This lamination makes up the wound core of a small servo motor. The core is 27 mm long and works with a ten-pole magnet rotor, 29 mm in diameter.

- Twelve coils, one round each tooth, each with 17.4 mm² of winding in its slot side. Slots are lined with 0.25 mm film, and a winding needle needs 1.5 mm between the films at the slot mouth.
- The core is held in an aluminium bore of 55.00 mm that grows away from it when hot.
- A 2 mm dowel in that bore then takes the torque, up to 1.92 N m. With angle 0 on a tooth's centre, the dowel lies parallel to the -15 degree direction, 7.13 mm to its clockwise side. Its tip is 25.5 mm from the axis, measured along that direction.
- End pieces locate by three 1.3 mm pegs at 25.9 mm radius, at 0, 120 and 240 degrees.
- Needed: cores for 20,000 motors a year.

Over a million a year justifies a progressive die. I use 0.5 mm M400-50A strip with bonding varnish, so 54 sheets make the 27 mm core without rivets.

The 30 mm bore leaves 0.5 mm of air round the rotor. Teeth are 4.4 mm wide and spread to 5.8 mm shoes, which leave a 2.0 mm slot mouth, or 1.5 mm between the films. The slot floor lies 24.5 mm out. Its rounded back leaves 2.5 mm of rim at the thinnest, more than half a tooth, which is the share of flux that each side of the rim carries.

The outside is 55.08 mm for a shrink fit. For the dowel I cut a 2.06 mm keyway into the rim behind a tooth, where there is steel to spare. The three 1.4 mm peg holes also lie behind teeth, clear of the narrow rim at the slots.

CAD program (FreeCAD, mm):

```python
"""Stator sheet."""

import math
import FreeCAD as App
import Part
from FreeCAD import Vector

FIT = 0.03  # play of the dowel in its keyway, on each side
REGISTER_D = 55
DOWEL_D = 2
DOWEL_L = 4
DOWEL_Z = 25.5
SHEET_T = 0.5
STATOR_D, STATOR_BORE = REGISTER_D + 0.08, 30  # a shrink fit
SLOTS = 12
SLOT_PITCH = 360 / SLOTS
FIRST_TOOTH = 90 + SLOT_PITCH / 2  # angle in the motor, where the dowel stands upright, of the tooth that lies along x here
TOOTH_W, SHOE_W = 4.4, 5.8
SHOE_TIP, SHOE_ROOT, SLOT_FLOOR = 15.7, 16.4, 24.5  # from the axis, along a tooth
SHOE_R, SLOT_ROOT_R, SLOT_BACK_R = 0.35, 0.5, 8
PEG_R = 25.9
PEG_HOLE_D = 1.4
PEGS = 3

ORIGIN, Z = Vector(0, 0, 0), Vector(0, 0, 1)


def polar(radius, angle):
    return radius * math.cos(math.radians(angle)), radius * math.sin(math.radians(angle))


def turned(point, angle):
    c, s = polar(1, angle)
    return (point[0] * c - point[1] * s, point[0] * s + point[1] * c, *point[2:])


DOWEL_Y = polar(STATOR_D / 2, FIRST_TOOTH - SLOT_PITCH)[0]  # behind a tooth


def slot_corners():
    """A slot that lies along x, from inside the bore to its back."""
    side = [turned(c, -SLOT_PITCH / 2) for c in ((STATOR_BORE / 2 - 1, SHOE_W / 2, 0), (SHOE_TIP, SHOE_W / 2, SHOE_R),
                                                 (SHOE_ROOT, TOOTH_W / 2, SHOE_R), (SLOT_FLOOR, TOOTH_W / 2, SLOT_ROOT_R))]
    back = (SLOT_FLOOR / math.cos(math.radians(SLOT_PITCH / 2)), 0, SLOT_BACK_R)
    return [*side, back, *[(x, -y, r) for x, y, r in reversed(side)]]


def outline(corners):
    """A polygon's face, from corners given as x, y and radius."""
    points = [Vector(x, y, 0) for x, y, _ in corners]
    starts, ends, arcs = [], [], []
    for i, point in enumerate(points):
        radius = corners[i][2]
        if not radius:
            starts.append(point)
            ends.append(point)
            arcs.append(None)
            continue
        before = (points[i - 1] - point).normalize()
        after = (points[(i + 1) % len(points)] - point).normalize()
        half = before.getAngle(after) / 2
        inward = (before + after).normalize()
        start = point + before * (radius / math.tan(half))
        end = point + after * (radius / math.tan(half))
        middle = point + inward * (radius / math.sin(half) - radius)
        starts.append(start)
        ends.append(end)
        arcs.append(Part.Arc(start, middle, end).toShape())
    edges = []
    for i, arc in enumerate(arcs):
        if arc:
            edges.append(arc)
        edges.append(Part.LineSegment(ends[i], starts[(i + 1) % len(starts)]).toShape())
    return Part.Face(Part.Wire(edges))


def slots():
    """The stator's slots, with a tooth along x."""
    slot = outline(slot_corners()).extrude(Z * SHEET_T)
    return [slot.rotated(ORIGIN, Z, (i + 0.5) * SLOT_PITCH) for i in range(SLOTS)]


def keyway():
    """The dowel's keyway, which is upright in the housing."""
    half = DOWEL_D / 2 + FIT
    corners = [(DOWEL_Y - half, DOWEL_Z, 0.2), (DOWEL_Y + half, DOWEL_Z, 0.2),
               (DOWEL_Y + half, DOWEL_Z + DOWEL_L, 0.2), (DOWEL_Y - half, DOWEL_Z + DOWEL_L, 0.2)]
    return outline(corners).extrude(Z * SHEET_T).rotated(ORIGIN, Z, -FIRST_TOOTH)


sheet = Part.makeCylinder(STATOR_D / 2, SHEET_T)
sheet = sheet.cut(Part.makeCylinder(STATOR_BORE / 2, SHEET_T))
sheet = sheet.cut([keyway(), *slots()])
pegs = [Part.makeCylinder(PEG_HOLE_D / 2, SHEET_T, Vector(*polar(PEG_R, i * 360 / PEGS), 0)) for i in range(PEGS)]
sheet = sheet.cut(pegs)

result = sheet.removeSplitter()
Part.show(result)
```
